The top cover of a palm-sized quadcopter closes a lower shell of 39.4 mm diameter at height 14.5 mm above the ground, is centred by that shell's four tongues, which reach 1.2 mm up inside its wall at 20, 90, 160 and 340 degrees, out to radius 18.65 mm, clears electronics inside radius 17.5 mm up to height 18 mm, and inside radius 12.5 mm up to 23.8 mm, that give off 0.9 W, clears their leads, which rise to 22 mm inside radius 15.5 mm, or inside radius 17.5 mm from 60 to 95 degrees, and, in a strip 2.8 mm wide toward each pivot, to 20 mm inside radius 17.5 mm, clears the camera's tail, which rises to 24.2 mm inside radius 14 mm at 270 degrees, and leaves room at the seam for a 7.8 mm lens ring at 270 degrees, a 5.5 mm socket at 106 and a knob stem, 3 mm plus 1.5 mm travel, at 195, both below height 17. It holds down four arm barrels, 10.7 mm across, at radius 23.4 mm, at 45, 135, 225 and 315 degrees, each with a 7.4 mm bore, its top at 17.95, a 107 degree swing and an inner tooth (from radius 2.05, top at 16.9) that spans 24 to 66 degrees when open, beside a fixed spring finger at -50 (both about the pivot, from the body's radius outward, counterclockwise from above, which is also the way the arm folds); a 1.4 x 8 screw, head at 9.5, rises through a boss ending at 13.9. Hands press an arm against either end with 160 N mm; 100,000 a year.

The cover has to be light, yet take the arms' loads, so it is an ABS moulding with a 0.95 mm wall and thicker material at the pivots. A raised band along the dome adds 0.45 mm. Everything draws up or down, without slides.

Each barrel runs under a lug 10.9 mm across and 1.5 mm thick. Two pillars and two gussets per lug lead its load into wall and dome. A journal 7.2 mm across and 1 mm deep enters the bore. It is set off by 0.1 mm, away from the finger, so that the finger's push isn't lost in the play, and it is cut away where the finger stands.

Two stop blocks meet the tooth at 24 and 173 degrees, which gives the 107 degree swing. Sloped ends lead them past the tooth during assembly. A post meets the lower boss at 13.9 mm and takes the last 3.6 mm of the screw, tip included. Five slots, 1.4 x 3.6 mm, at the back of the dome let the warm air out.

The model, in build123d:

```python
"""Upper shell."""

from functools import cache
from math import cos, radians, sin, sqrt
from build123d import *

DRAFT = 1.0
RIB_DRAFT = 0.6
SEAM = 14.5                        # shells, arms and pods all part at this height
BODY_R, BODY_LEAN = 19.7, 0.3
RIM, CROWN, BAND = 23.4, 27.8, 0.45
BAND_EDGE = [(6.3, -20.5), (9.3, -1.0), (17.0, 13.5)]
SHELL = 0.95
ARM_ANGLES = (225, 315, 45, 135)   # front left, front right, rear right, rear left, seen from the front
PIVOT_R = 23.4
FOLD = 107
LUG_D, LUG_NECK, LUG_GAP = 10.9, 8.2, 8.6
LUG_LOW, LUG_HIGH = (8.0, 9.6), (18.1, 19.6)
BARREL_D = 10.7
BARREL_BORE = 7.4
JOURNAL_PLAY = 0.2
SPIGOT = 1.0
POST_D = 3.2
SMALL_PILOT = 1.1
PIVOT_SEAT, PIVOT_POST_END, PIVOT_SCREW = 9.5, 13.9, 8
CLICK_AT = -50
CLICK_HEAD = (3.02, 3.45, 4.05, 0.75, 0.15)
TOOTH_AT = 45
TOOTH_SPAN = 42
BEZEL_D = 7.8
BEZEL_Y = (-19.9, -18.0, -17.1)
FLIGHT_Z = 17.0
SOCKET = (5.5, 5.5, 3.5)
SOCKET_AT = 106
MINI_THROW = 1.5
MINI_ANGLE = 195
SLIDER_W = (5.2, 3.0, 5.0)
SLIDER_Z = (13.6, FLIGHT_Z - 0.15)
DOME_VENT = (1.4, 3.6)
DOME_VENT_Y = 15.4
VENT_PITCH = 2.4


def polar(r, angle):
    return r * cos(radians(angle)), r * sin(radians(angle))


def drafted(sketch, z0, z1, angle=DRAFT):
    """The sketch standing on z0 and narrowing toward z1, which may lie above or below."""
    faces = [f if f.normal_at().Z > 0 else -f for f in sketch.faces()]
    solids = [Solid.extrude_taper(f, (0, 0, abs(z1 - z0)), angle) if angle else Solid.extrude(f, (0, 0, abs(z1 - z0))) for f in faces]
    return Part([(s if z1 > z0 else s.mirror(Plane.XY)).translate((0, 0, z0)) for s in solids])


def pins(places, d, z0, z1, angle=RIB_DRAFT):
    """Round posts or holes, d across at z0."""
    with BuildSketch() as plan:
        with Locations(*places):
            Circle(d / 2)
    return drafted(plan.sketch, z0, z1, angle)


def ribs(places, length, width, z0, z1, angle=RIB_DRAFT, turn=0):
    """Straight ribs or slots, length by width at z0."""
    with BuildSketch() as plan:
        with Locations(*places):
            Rectangle(length, width, rotation=turn)
    return drafted(plan.sketch, z0, z1, angle)


def block(x, y, z):
    return Solid.make_box(abs(x[1] - x[0]), abs(y[1] - y[0]), abs(z[1] - z[0]), Plane((min(x), min(y), min(z))))


def rod(d, start, end):
    way = Vector(end) - Vector(start)
    return Solid.make_cylinder(d / 2, way.length, Plane(start, z_dir=way))


def turned(*points):
    """A body of revolution about z through (radius, z); a pair of points in brackets is an arc through the first to the second."""
    with BuildPart() as part:
        with BuildSketch(Plane.XZ):
            with BuildLine():
                last = points[0]
                for p in (*points[1:], points[0]):
                    ThreePointArc(last, *p) if isinstance(p, list) else Line(last, p)
                    last = p[1] if isinstance(p, list) else p
            make_face()
        revolve(axis=Axis.Z)
    return part.part


def sector(r0, r1, a0, a1, z0, z1, lean=0.0):
    """Part of a ring; at z1 it reaches lean further out."""
    with BuildPart() as part:
        with BuildSketch(Plane.XZ.rotated((0, 0, a0))):
            Polygon((r0, z0), (r1, z0), (r1 + lean, z1), (r0, z1), align=None)
        revolve(axis=Axis.Z, revolution_arc=a1 - a0)
    return part.part


PIVOTS = [Rot(0, 0, a) * Pos(PIVOT_R, 0, 0) for a in ARM_ANGLES]


def dome(r, rim, crown, edge, start=SEAM):
    """The upper shell's drum with its bevelled rim and domed top."""
    top, rise = r - BODY_LEAN - edge, crown - rim
    sphere = (top**2 + rise**2) / (2 * rise)
    return turned((0, start), (r, start), (r - BODY_LEAN, rim - edge), (top, rim), [(top / 2, crown - sphere + sqrt(sphere**2 - top**2 / 4)), (0, crown)])


def lug(z0, z1):
    """A pivot lug about its own axis, with the neck that ties it to the wall."""
    with BuildSketch() as plan:
        Circle(LUG_D / 2)
        Polygon((-1.5, -LUG_NECK / 2), (-1.5, LUG_NECK / 2), (-6.5, LUG_NECK / 2), (-6.5, -LUG_NECK / 2), align=None)
    return drafted(plan.sketch, z0, z1, 0)


def shell_openings():
    """What both shells leave open at their seam: lens, arm pivots, charging socket and switch."""
    side, window = SOCKET[1] / 2 + 0.2, (SLIDER_W[1] + MINI_THROW) / 2
    with BuildPart() as part:
        add(rod(BEZEL_D + 0.15, (0, -BODY_R - 1, SEAM), (0, BEZEL_Y[1], SEAM)))
        with Locations(*PIVOTS):
            add(block((-7, -2.9), (-LUG_GAP / 2, LUG_GAP / 2), (LUG_LOW[1], LUG_HIGH[0])))
        add(block((BODY_R - 1.6, BODY_R + 1), (-side, side), (FLIGHT_Z - SOCKET[2] - 0.2, FLIGHT_Z + 0.2)).rotate(Axis.Z, SOCKET_AT))
        add(block((BODY_R - 1.6, BODY_R + 1), (-window, window), (SLIDER_Z[0] - 0.1, SLIDER_Z[1] + 0.15)).rotate(Axis.Z, MINI_ANGLE))
    return part.part


@cache
def make_upper_shell():
    with BuildPart() as band:
        with BuildSketch():
            with BuildLine():
                edge = ThreePointArc(*BAND_EDGE)
                Polyline(BAND_EDGE[0], (0, BAND_EDGE[0][1]))
                Polyline(edge @ 1, (BAND_EDGE[2][0], BODY_R + 1), (0, BODY_R + 1))
                mirror(about=Plane.YZ)
            make_face()
        extrude(amount=CROWN + 2)
        add(dome(BODY_R - 0.06, RIM + BAND + 0.1, CROWN + BAND, 0.3), mode=Mode.INTERSECT)
    with BuildPart() as room:
        add(dome(BODY_R - SHELL, RIM - SHELL + 0.05, CROWN - SHELL, 0.3, SEAM - 0.1))
        # two pillars and two gussets carry each lug's load into wall and dome
        with Locations(*PIVOTS):
            add(ribs([(-4.95, s * (LUG_GAP / 2 + 0.4)) for s in (-1, 1)], 2.4, 2.6, CROWN, SEAM - 0.2), mode=Mode.SUBTRACT)
            add(ribs([(-5.7, s * (LUG_NECK / 2 - 0.9)) for s in (-1, 1)], 4.2, 1.5, CROWN, LUG_HIGH[0] + 0.6), mode=Mode.SUBTRACT)
    with BuildPart() as stop:
        with BuildSketch(Plane.XY.offset(LUG_HIGH[0])):
            Polygon((0, 0), polar(BARREL_D, 0), polar(BARREL_D, TOOTH_SPAN), align=None)
            Circle(BARREL_BORE / 2 - 0.2, mode=Mode.INTERSECT)
        extrude(amount=SEAM + 0.3 - LUG_HIGH[0], taper=RIB_DRAFT)
        extrude(stop.faces().sort_by(Axis.Z)[0], 0.4, taper=40)   # lead-in past the arm's tooth
    with BuildPart() as journal:
        # the journal is set off by half its play, away from where the click finger draws the barrel, so that the finger's preload isn't lost in it
        add(pins([polar(-JOURNAL_PLAY / 2, CLICK_AT)], BARREL_BORE - JOURNAL_PLAY, LUG_HIGH[0], LUG_HIGH[0] - SPIGOT, 0))
        chamfer(journal.edges().sort_by(Axis.Z)[0], 0.3)
        # the click finger's head stands in a gap of the journal; the arm's tooth runs under it, between two stop blocks
        add(sector(CLICK_HEAD[0] - 0.7, BARREL_D, CLICK_AT - 28, CLICK_AT + 28, SEAM, LUG_HIGH[0]), mode=Mode.SUBTRACT)
        for start in (TOOTH_AT - 1.5 * TOOTH_SPAN, TOOTH_AT + FOLD + TOOTH_SPAN / 2):
            add(stop.part.rotate(Axis.Z, start))
        add(pins([(0, 0)], POST_D + 0.15, LUG_HIGH[0] - SPIGOT, PIVOT_POST_END))
    with BuildPart() as part:
        add(dome(BODY_R, RIM, CROWN, 0.7))
        add(band.part)
        with Locations(*PIVOTS):
            add(lug(*LUG_HIGH))
        add(room.part, mode=Mode.SUBTRACT)
        add(shell_openings(), mode=Mode.SUBTRACT)
        with Locations(*PIVOTS):
            add(journal.part)
            add(pins([(0, 0)], SMALL_PILOT + 0.05, PIVOT_POST_END, PIVOT_SEAT + PIVOT_SCREW + 0.7), mode=Mode.SUBTRACT)
        # the warm air of the Wi-Fi module leaves by a row of slots at the back of the dome
        add(ribs([(k * VENT_PITCH, DOME_VENT_Y) for k in range(-2, 3)], *DOME_VENT, RIM - 2, CROWN, 0), mode=Mode.SUBTRACT)
    return part.part


result = make_upper_shell()
```
